Between the front and rear leg at each end of a bathroom cabinet's base runs this rail, 4,000 a year, with its top flush with the legs' tops, 415 mm above a floor that gets mopped. The legs are 45 mm square there with 331 mm between them, and a similar rail enters each leg from the adjoining face at the same height; the cabinet's 18 mm side panel rests on top, from 2 mm outside the legs' outer face to 16 mm inside it. A knock of 100 N on a foot, 20 mm above the floor and along the rail, must be held by its joint alone; corner blocks send a screw into its inner face at 45 degrees, 64 mm from the meeting point of the two rails' inner faces, and towels below need the space from 85 mm under the top.

The end joint decides the section. I make the rail 20 x 30 mm in beech, with a tenon at each end 10 mm thick and 24 mm high. The knock acts 383 mm below the tenon's middle: 38,300 Nmm / 960 mm³ = 40 MPa, against about 105 at which beech breaks.

Two such tenons meet inside each leg, so their tips are mitred. That lets them reach 33.5 mm in on the longer cheek. The tenon lies flush with the rail's inner face, which leaves more of the leg's wood outside it. A 6 mm shoulder below hides the round end that a router leaves in the mortise.

Three 4 x 45 screws go up into the side panel, 100 mm apart. They are set 3 mm outward of the rail's middle, which brings them 8 mm outward of the panel's inner face, close to the middle of its thickness. The rail is set back 1 mm from the legs' outer face.

The model, in FreeCAD:

```python
"""Short apron, along x; the origin is the rail's middle, its inner face looks toward +y and its top toward +z."""

import FreeCAD as App
import Part
from FreeCAD import Vector
from math import sqrt

CAB_W = 582
CAB_D = 445
EASE = 1
SCREW_D, SCREW_PILOT, SCREW_CLEAR = 4, 2.8, 4.5
BLOCK_SCREW_L = 30
ROOM = 0.5
LEG = 45
LEG_INSET = 2
BASEBOARD = 20  # rear feet and shelf stand this far off the wall, for a 3/4 inch baseboard
LEG_X = CAB_W / 2 - LEG_INSET
LEG_Y = (CAB_D - BASEBOARD) / 2 - LEG_INSET
APRON_H, APRON_INSET = 30, 1
APRON_T = 20
TENON_T = 10
TENON_H = 24
END_SCREW_X = 281
END_SCREW_Y = (-100, 0, 100)
BLOCK_L, BLOCK_T, BLOCK_SEAT = 96, 22, 14  # mean length, thickness, wood under a screw's head
APRON_IN = APRON_INSET + APRON_T
APRON_TENON_L = LEG - APRON_IN + TENON_T - ROOM
SHORT_APRON_L = 2 * (LEG_Y - LEG)
SIDES = -1, 1

APRON_X = LEG_X - APRON_INSET - APRON_T / 2
BLOCK_SCREW_AT = sqrt(2) * ((BLOCK_L + BLOCK_T) / 2 - BLOCK_SEAT)


def rail(length, thick, high):
    """Planed hardwood along x, with eased edges."""
    blank = Part.makeBox(length, thick, high, Vector(-length / 2, -thick / 2, -high / 2))
    return blank.makeFillet(EASE, [e for e in blank.Edges if e.BoundBox.XLength > length / 2])


length = SHORT_APRON_L

tip = length / 2 + APRON_TENON_L
part = rail(2 * tip, APRON_T, APRON_H)

# countersunk clearance holes, from below
for x in END_SCREW_Y:
    at = Vector(x, APRON_X - END_SCREW_X, -APRON_H / 2)
    part = part.cut(Part.makeCylinder(SCREW_CLEAR / 2, APRON_H, at))
    part = part.cut(Part.makeCone(SCREW_D, 0, SCREW_D, at))

# a corner block's screws run square to the block, and so aslant into the rail
depth = BLOCK_SCREW_L - BLOCK_SEAT
for s in SIDES:
    mouth = Vector(s * (LEG_Y - APRON_IN - BLOCK_SCREW_AT), APRON_T / 2, 0)
    outward = Vector(-s, 1, 0).normalize()
    part = part.cut(Part.makeCylinder(SCREW_PILOT / 2, 2 * depth, mouth - outward * depth, outward))

# cheek and lower shoulder
for y, z in ((-TENON_T, 0), (0, -TENON_H)):
    for s in SIDES:
        corner = Vector(s * (length + LEG) / 2 - LEG / 2, y - APRON_T / 2, z - APRON_H / 2)
        part = part.cut(Part.makeBox(LEG, APRON_T, APRON_H, corner))

# mitred tenon ends
tip_y = APRON_T / 2 - TENON_T
for s in SIDES:
    corners = [
        Vector(s * (tip + APRON_T), tip_y - APRON_T, -APRON_H),
        Vector(s * (tip + APRON_T), tip_y + APRON_T, -APRON_H),
        Vector(s * (tip - APRON_T), tip_y + APRON_T, -APRON_H),
    ]
    waste = Part.Face(Part.makePolygon(corners + corners[:1]))
    part = part.cut(waste.extrude(Vector(0, 0, 2 * APRON_H)))

result = part.removeSplitter()
Part.show(result)
```
